- Function: joins two sander mounts to a robot's tool flange.
- Datum: centre of the flange face, z away from the robot; mm.
- Flange: recess Ø20 H7, 4 deep; four M5 threads on Ø31.5 at 45°; a 5 mm dowel at (15.75, 0), 5 proud. M5x16 screws, 8 mm of them in the flange.
- First mount: a flat plate on the plane x = -36, M5 screws at y ±16, z = 22.
- Second mount: an angle on the plane x = 22, M5 screws at y ±20, z = 22.
- The second mount's screw heads pass beneath, at z = 41.
- Loads: 7 kg in all, and 50 N of pressing at a pad.
- Mass counts, as it comes off the payload.
- Handled by fitters. 400 a year.

Three accurate faces, two of them parallel and square to the third, and a spigot call for milling from a sawn block. 6061 is light and holds M5 threads well at 11 mm depth.

The block is 58 mm long, from one mounting plane to the other, 54 wide and 36 high, which leaves 5 mm to the screw heads beneath. A spigot 3 mm high centres it in the 4 mm recess, so it seats on the face, and a reamed hole takes the dowel.

Counterbores of 9.5 mm leave 8 mm under the heads, so an M5x16 reaches 8 mm into the flange. A 34 mm bore in the middle, 26 deep, runs into them and saves mass; taken alone it is π/4 x 3.4² x 2.6 x 2.7 = 64 g of metal. It stops 10 mm from the flange, clear of the 6 mm dowel hole. The upright corners have a 4 mm radius, and the outer edges of the top and bottom faces are broken. The mouths of the bore and the counterbores are broken by 0.5 mm too, as sharp ones can cut a fitter's fingers.

The part in CadQuery (millimetres):

```python
"""Tool block."""

import math
import cadquery as cq

LEAD_IN = 0.5  # chamfer on seats and pilots; it also breaks the mouths of the bore and the counterbores
EDGE_BREAK = 0.5  # on the outer edges of the top and bottom faces
SLIP = 0.06  # comes off the diameter of a pilot
PITCH = {5: 0.8}
CORE = {5: 4.2}  # tap drills
CLEAR = {5: 5.5}
POINT = 140  # drill point, degrees
OVER = 3  # a seat's cut starts this far outside the mouth


def turned(profile):
    """A solid of revolution about Z from points (radius, z)."""
    return cq.Workplane("XZ").polyline(profile).close().revolve(360, (0, 0, 0), (0, 1, 0)).val()


def seat(d, depth):
    r = d / 2
    return turned([(0, OVER), (r + LEAD_IN, OVER), (r + LEAD_IN, 0), (r, -LEAD_IN), (r, -depth), (0, -depth)])


def drilled(d, depth, core, full):
    """A tapped or reamed hole, with its core drilled deeper."""
    point = core / 2 / math.tan(math.radians(POINT / 2))
    return turned([(0, 0.5), (d / 2, 0.5), (d / 2, -depth), (core / 2, -depth), (core / 2, -full), (0, -full - point)])


def at_each(places, tool):
    return places.eachpoint(lambda loc: tool.moved(loc), True)


ISO_FLANGE = (40, 31.5, 20, 5)  # ISO 9409-1-31.5-4-M5: pilot h8, bolt circle, recess H7, pin H7
BLOCK, BLOCK_R = (-36, 22, 27, 36), 4  # from and to in x, half width, height
SPIGOT, BLOCK_BORE, BORE_FLOOR = 3, 34, 10

TOOL_PIN = cq.Workplane(cq.Plane((0, 0, 0), (1, 0, 0), (0, 0, -1))).pushPoints([(ISO_FLANGE[1] / 2, 0)])
SIDE_SCREWS = cq.Workplane(cq.Plane((BLOCK[0], 0, 22), (0, 1, 0), (-1, 0, 0))).pushPoints([(-16, 0), (16, 0)])
DOWN_SCREWS = cq.Workplane(cq.Plane((BLOCK[1], 0, 22), (0, 1, 0), (1, 0, 0))).pushPoints([(-20, 0), (20, 0)])

piece = (
    cq.Workplane("XY")
    .box(BLOCK[1] - BLOCK[0], 2 * BLOCK[2], BLOCK[3], centered=(False, True, False))
    .translate((BLOCK[0], 0, 0))
    .edges("|Z")
    .fillet(BLOCK_R)
    .faces("<Z or >Z")
    .edges()
    .chamfer(EDGE_BREAK)
)

spigot = (
    cq.Workplane("XY")
    .circle((ISO_FLANGE[2] - SLIP) / 2)
    .extrude(-SPIGOT)
    .faces("<Z")
    .edges()
    .chamfer(LEAD_IN)
)
piece = piece.union(spigot)

# flange screws and their counterbores
flange_screws = cq.Workplane("XY").polarArray(ISO_FLANGE[1] / 2, 45, 360, 4).circle(CLEAR[5] / 2).extrude(10)
counterbores = at_each(
    cq.Workplane("XY", origin=(0, 0, BLOCK[3])).polarArray(ISO_FLANGE[1] / 2, 45, 360, 4),
    seat(9.5, BLOCK[3] - 8),
)
piece = piece.cut(flange_screws).cut(counterbores)

# pin hole
piece = piece.cut(at_each(TOOL_PIN, drilled(ISO_FLANGE[3], 6, ISO_FLANGE[3] - 0.2, 6 + 1)))

# lightening bore
bore = seat(BLOCK_BORE, BLOCK[3] - BORE_FLOOR).translate(cq.Vector(0, 0, BLOCK[3]))
piece = piece.cut(cq.Workplane(obj=bore))

# side plate screws and bracket screws
tapped = drilled(5, 11, CORE[5], 11 + 2 * PITCH[5])
piece = piece.cut(at_each(SIDE_SCREWS, tapped)).cut(at_each(DOWN_SCREWS, tapped))

result = piece
```
